At the mouth of a busbar housing a gap stays open between a flat rail and the edges of the bar stack. Fill it, keep dust and splashes out, and steady the edges. It will be bedded in sealant.

Take the rail's face as zero height and the middle of the 22.5 mm wide opening as zero width. Across the opening, from the left wall, come a 0.5 mm film, four insulated bars each 5 mm thick with full-round edges, and a 2 mm earth bar with a nearly square edge. The round edges come down to 2.5 mm above the rail; film and earth bar stop at 3.0 mm. There's at least 30 mm of depth behind the mouth. Bars run at about 80 °C. Each housing has eight such gaps, so 8,000 a year.

The gap has a stepped, scalloped roof, so the part must follow it and be soft enough to take up tolerance. EPDM stands 80 °C for years and moulds well at 8,000 a year.

The block is 22.5 mm wide and 10 mm long. Under the round edges the rubber is 3.1 mm thick in a 2.5 mm gap, and under the earth bar 3.6 mm in 3.0 mm, so it is squeezed by 17 to 19%: enough to seal without pushing the stack about.

Four round cups of 2.5 mm radius take the insulated bars, and square steps take the film and the earth bar. The lips between them rise 1.2 mm above the cups and 0.7 mm above the steps, and locate each edge sideways. They end in small flats, not feather edges, which would tear in the mould. The back is flat, to lie on the rail and serve as the mould's parting face.

The part in CadQuery (millimetres):

```python
"""End filler."""

import cadquery as cq

HEIGHT = 294
WALL = 3
BLOCK_H = 25
BAR_W, BAR_T = 110, 4
EARTH_T = 2
FILM = 0.5  # two layers of 0.25
LINER_T = 0.5
FILLER_L, FILLER_SQUEEZE, FILLER_CUP = 10, 0.6, 1.2
POLES = ["L1", "L2", "L3", "N"]
WRAPPED_T = BAR_T + 2 * FILM
STACK = LINER_T + len(POLES) * WRAPPED_T + EARTH_T
COVER_BACK = BLOCK_H + WALL  # from the housing's underside to the face of its outer rail
CHANNEL_H = HEIGHT / 2 - WALL - COVER_BACK
BODY_X = {pole: -STACK / 2 + LINER_T + (i + 0.5) * WRAPPED_T for i, pole in enumerate(POLES)}

# Cups the edges of bars and liner, and seals the mouth of the housing beside them
floor = (CHANNEL_H - BAR_W) / 2 + FILLER_SQUEEZE  # from its back to the copper
filler = cq.Workplane("XY").box(
    STACK, FILLER_L, floor - FILM + FILLER_CUP, centered=(True, True, False)
)
for pole in POLES:
    bar = (
        cq.Workplane("XZ")
        .moveTo(BODY_X[pole], floor + BAR_T / 2)
        .circle(WRAPPED_T / 2)
        .extrude(FILLER_L / 2, both=True)
    )
    filler = filler.cut(bar)
earth = (
    cq.Workplane("XZ")
    .moveTo(STACK / 2 - EARTH_T, floor)
    .rect(EARTH_T, FILLER_CUP, centered=False)
    .extrude(FILLER_L / 2, both=True)
)
liner = (
    cq.Workplane("XZ")
    .moveTo(-STACK / 2, floor)
    .rect(LINER_T, FILLER_CUP, centered=False)
    .extrude(FILLER_L / 2, both=True)
)
filler = filler.cut(earth).cut(liner)

result = filler
```
